This plate closes the port in a plasma chamber's floor and carries a 7 kg wafer lift below it, at up to 100 °C, with oxygen plasma and 0.01 mbar inside. The floor offers a flat underside, a hole for a 62.5 mm spigot 25.4 mm deep, four M6 bolts on a 61 mm square and a 68 x 4 mm O-ring, all centred on the lift axis; from below come a bellows flange, 58 mm across and 6.35 mm thick, with its own O-ring of 34.59 x 2.62 mm and six M4 screws on a 49 mm circle, and a shaft whose 28 mm head must pass through. Two 12 mm wide risers meet the underside, centred 77.2 mm left and 51.8 mm right of the axis, with M4 screws 12.3 mm in front and 39.3 mm behind it and a 4 mm pin 8 mm behind; 200 plates are made a year.

Two seals and a true position on the lift axis decide this part. It is milled from thick 6061-T6 as one piece with its spigot, so there is no joint between them to leak.

The floor's O-ring lies in a groove 3.05 mm deep, which squeezes it by 0.95 of 4 mm, or 24%. Air pushes the ring toward the vacuum, so the groove's inner wall, 68.1 mm across, stands right behind it. Both seal faces are finished in circles, and no tool mark crosses a ring.

Underneath, a 58.5 mm recess takes the bellows flange flush. Its M4 threads are blind and end inside the spigot's metal, so they open no path into the chamber. The 31 mm port gives the shaft's head 1.5 mm all round.

At 12.7 mm, the plate keeps 6.2 mm under the sunk M6 heads, and 3.15 mm where the floor's O-ring groove overlaps their recesses. One riser pin enters a round socket and the other a slot, which allows for error in their spacing.

CAD program (build123d, mm):

```python
"""Chamber plate."""

import math
from build123d import *

UP = (0, 0, 1)
DOWN = (0, 0, -1)
RIGHT = (1, 0, 0)
PLATE_T = 12.7
CORNERS = ((-1, -1), (-1, 1), (1, 1), (1, -1))
SLIP = 0.02
LEAD_IN = 0.4
DOWEL_D = 4
DOWEL_PROUD = 4.5
DOWEL_ROOM = 1.5
DOWEL_SLOT = 2
DOWEL_SOCKET = DOWEL_PROUD + DOWEL_ROOM
FLANGE_THREAD = 10
LIFT_X, LIFT_Y = 83.5, -43
RISERS_X = (6.3, 135.3)
CHAMBER_SCREWS_Y = (-55.3, -3.7)
RISER_DOWEL_Y = -35  # two pins in line in each riser put the chamber plate's boss on the lift axis
CHAMBER_LEFT, CHAMBER_W, CHAMBER_FRONT, CHAMBER_D = 1.5, 152.4, -83, 89
BOSS_D, BOSS_H, BOSS_CHAMFER, PORT_D = 62.5, 25.4, 2.5, 31
BOLT_SQUARE, BOLT_HOLE, BOLT_RECESS, BOLT_RECESS_DEPTH = 61, 6.6, 11, 6.5
CHAMBER_GROOVE = (68.1, 78.2, 3.05)  # inside, outside, depth; its inner wall backs the ring against the air
FLANGE_D, FLANGE_T, FLANGE_CIRCLE, FLANGE_SCREWS, FLANGE_FIRST = 58, 6.35, 49, 6, 30
FLANGE_RECESS_D = FLANGE_D + 0.5
PITCH = {3: 0.5, 4: 0.7, 12: 1.75}
ABOVE, BELOW = (Align.CENTER, Align.CENTER, Align.MIN), (Align.CENTER, Align.CENTER, Align.MAX)


def seats(points, outward):
    """Places on a face, with z along its outward normal."""
    return [Plane(origin=point, z_dir=outward).location for point in points]


def level(pattern, z, outward=UP, x=0, y=0):
    """A pattern of (x, y) about a centre, on a level face."""
    return seats([(x + u, y + v, z) for u, v in pattern], outward)


def ring_of(circle, count, start):
    return [(circle / 2 * math.cos(a), circle / 2 * math.sin(a)) for a in (math.radians(start + k * 360 / count) for k in range(count))]


def bore(places, d, depth):
    """Through or flat-bottomed holes; a through thread is one at its major diameter."""
    with Locations(*places):
        Cylinder(d / 2, depth, align=BELOW, mode=Mode.SUBTRACT)


def drill(places, d, depth):
    """Blind holes that end in a 118 degree point."""
    bore(places, d, depth)
    with Locations(*[place * Pos(0, 0, -depth) for place in places]):
        Cone(0, d / 2, d / 2 / math.tan(math.radians(59)), align=BELOW, mode=Mode.SUBTRACT)


def tap(places, d, depth):
    """Blind threads, drilled three pitches deeper."""
    bore(places, d, depth)
    drill(places, d - PITCH[d], depth + 3 * PITCH[d])


def lead_in(places, d, size=LEAD_IN):
    with Locations(*places):
        Cone(d / 2, d / 2 + size, size, align=BELOW, mode=Mode.SUBTRACT)


def dowel_slot(place):
    """Leaves a pin free along x."""
    with BuildSketch(Plane(origin=place.position, x_dir=RIGHT, z_dir=place.z_axis.direction)) as socket:
        SlotCenterToCenter(DOWEL_SLOT, DOWEL_D + SLIP)
    extrude(socket.sketch, amount=-DOWEL_SOCKET, mode=Mode.SUBTRACT)


def dowel_sockets(hole, slot):
    """A slip hole, and a slot for the second pin."""
    drill([hole], DOWEL_D + SLIP, DOWEL_SOCKET)
    dowel_slot(slot)


def groove(z, inside, outside, depth):
    with BuildSketch(Plane.XY.offset(z)) as ring:
        Circle(outside / 2)
        Circle(inside / 2, mode=Mode.SUBTRACT)
    extrude(ring.sketch, amount=-depth, mode=Mode.SUBTRACT)


CENTRE = [(0, 0)]
FLANGE_HOLES = ring_of(FLANGE_CIRCLE, FLANGE_SCREWS, FLANGE_FIRST)
CHAMBER_SCREWS = [(x, y) for x in RISERS_X for y in CHAMBER_SCREWS_Y]
RISER_DOWELS = [(x, RISER_DOWEL_Y) for x in RISERS_X]
CHAMBER_BOLTS = [(x * BOLT_SQUARE / 2, y * BOLT_SQUARE / 2) for x, y in CORNERS]

with BuildPart() as plate:
    with Locations((CHAMBER_LEFT - LIFT_X, CHAMBER_FRONT - LIFT_Y, 0)):
        Box(CHAMBER_W, CHAMBER_D, PLATE_T, align=Align.MIN)
    Cylinder(BOSS_D / 2, PLATE_T + BOSS_H, align=ABOVE)
    chamfer(plate.edges().sort_by(Axis.Z)[-1], BOSS_CHAMFER)
    groove(PLATE_T, *CHAMBER_GROOVE)
    Hole(PORT_D / 2)
    bore(level(CENTRE, 0, DOWN), FLANGE_RECESS_D, FLANGE_T)  # the bellows takes up what the flange is off the lift axis
    tap(level(FLANGE_HOLES, FLANGE_T, DOWN), 4, FLANGE_THREAD)
    bore(level(CHAMBER_BOLTS, 0, DOWN), BOLT_HOLE, PLATE_T)
    bore(level(CHAMBER_BOLTS, 0, DOWN), BOLT_RECESS, BOLT_RECESS_DEPTH)
    bore(level(CHAMBER_SCREWS, PLATE_T, UP, -LIFT_X, -LIFT_Y), 4, PLATE_T)
    lead_in(level(CHAMBER_SCREWS, PLATE_T, UP, -LIFT_X, -LIFT_Y), 4)
    dowel_sockets(*level(RISER_DOWELS, 0, DOWN, -LIFT_X, -LIFT_Y))

result = plate.part
```
